Both ends of a router's three lead-screw channels need closing, and the screw's bearing has to sit there. One design should fit all six places, so 12,000 are made a year.

From the screw's axis, u toward the channel's open side, v across:
- The channel's end covers u −30 to 10, v ±40. M5 threads: u −20, v ±10 and u 0, v ±30.
- Bearing 8 × 16 × 5 mm, its outer ring flat-faced from 14 mm out. A 14 mm clip and shim, 1.2 mm together, lie on its outer face and pull it inward with 190 N, or 400 N at stall. The clip is pushed on from the side. Until the channel is fitted, the plate can slide 4 mm inward along the screw.
- Flat frame members lie against the outer face, with a 30 mm window round the screw. Their M5 screws come at u ±25, v ±35, and with a motor also on a 47.14 mm square.
- A 12 mm stop post with an M5 thread stands on the inner face at u 22, v +14 or −14.

Six places with different neighbours would tempt one to draw three plates. One plate with every hole pattern costs a little more drilling but keeps one set-up and one stock item.

It is 60 × 80 × 10 mm, sawn from 6061-T6 flat bar. The width reaches 20 mm past the channel's open side, to carry the stop post.

The seat is bored 8 mm deep to 15.98 mm for a light press fit. The bearing then lies 3 mm below the outer face, with clip and shim inside the plate. The clip goes on before the channel is fitted, with the plate slid 4 mm in to bare its groove. Thrust pulls inward onto a shoulder with a 13 mm bore. The bearing's outer ring touches it only from 14 mm out, so at 400 N it sees 400 / 47 mm² = 8.5 MPa.

Frame members lie flat outside, so the channel's screws sit in counterbores 5.5 mm deep and the post's screw in a countersink on either side. The other eight M5 holes are tapped through the full 10 mm. Two 3 mm holes are spare. The seat is masked when the plate is anodised.

The part in build123d (millimetres):

```python
"""Bearing plate. Closes a channel and carries the screw's bearing; the outer face is z = 0."""

from functools import cache
from build123d import *

CELL = 20
RAIL_SCREWS = ((-CELL, -10), (-CELL, 10), (0, -30), (0, 30))
RAIL_H = 80
CLEAR = {3: 3.4, 4: 4.5, 5: 5.5}
SINK_D = 11.2  # ISO 10642 M5
CBORE_D = 9.5
CBORE_H = 5.5
SEAT_CHAMFER = 1
END_W, END_T, END_SCREW_U, END_SCREW_V, END_SPARE_V = 60, 10, 25, 35, 13
BEARING_D = 16
SHOULDER_D = 13
SEAT_DEEP = 8
SEAT_D = BEARING_D - 0.016
MOTOR_HOLES = 47.14
POST_U = 22
POST_V = 14
HIGH = (Align.CENTER, Align.CENTER, Align.MAX)
MOTOR_SQUARE = [(u * MOTOR_HOLES / 2, v * MOTOR_HOLES / 2) for u in (-1, 1) for v in (-1, 1)]
END_SQUARE = [(u * END_SCREW_U, v * END_SCREW_V) for u in (-1, 1) for v in (-1, 1)]
POST_HOLES = [(POST_U, v * POST_V) for v in (-1, 1)]


def outline(*points, plane=Plane.XY):
    """A closed outline as a sketch; a third number rounds that corner."""
    with BuildSketch(plane) as sketch:
        with BuildLine():
            Polyline(*[p[:2] for p in points], close=True)
        make_face()
        for p in points:
            if len(p) > 2:
                fillet(sketch.vertices().sort_by_distance((*p[:2], 0))[0], p[2])
    return sketch.sketch


def turned(*points):
    """Half a section, (radius, z), to be revolved about z."""
    return outline(*points, plane=Plane.XZ)


@cache
def bearing_seat(deep, through, chamfer_by):
    """The room of a 688's seat with its lead-in and shoulder, down from z = 0."""
    r = SEAT_D / 2
    with BuildPart() as seat:
        revolve(turned((0, 0), (r + chamfer_by, 0), (r, -chamfer_by), (r, -deep), (SHOULDER_D / 2, -deep), (SHOULDER_D / 2, -through), (0, -through)), Axis.Z)
    return seat.part


with BuildPart() as plate:
    Box(END_W, RAIL_H, END_T, align=HIGH)
    add(bearing_seat(SEAT_DEEP, END_T, SEAT_CHAMFER), mode=Mode.SUBTRACT)
    with Locations(*MOTOR_SQUARE, *END_SQUARE):
        Hole(2.5)
    with Locations((0, -END_SPARE_V), (0, END_SPARE_V)):
        Hole(1.5)
    with Locations(*RAIL_SCREWS):
        CounterBoreHole(CLEAR[5] / 2, CBORE_D / 2, CBORE_H)
    with Locations(*POST_HOLES):  # the stop post takes one of the two
        CounterSinkHole(CLEAR[5] / 2, SINK_D / 2, counter_sink_angle=90)

result = plate.part
```
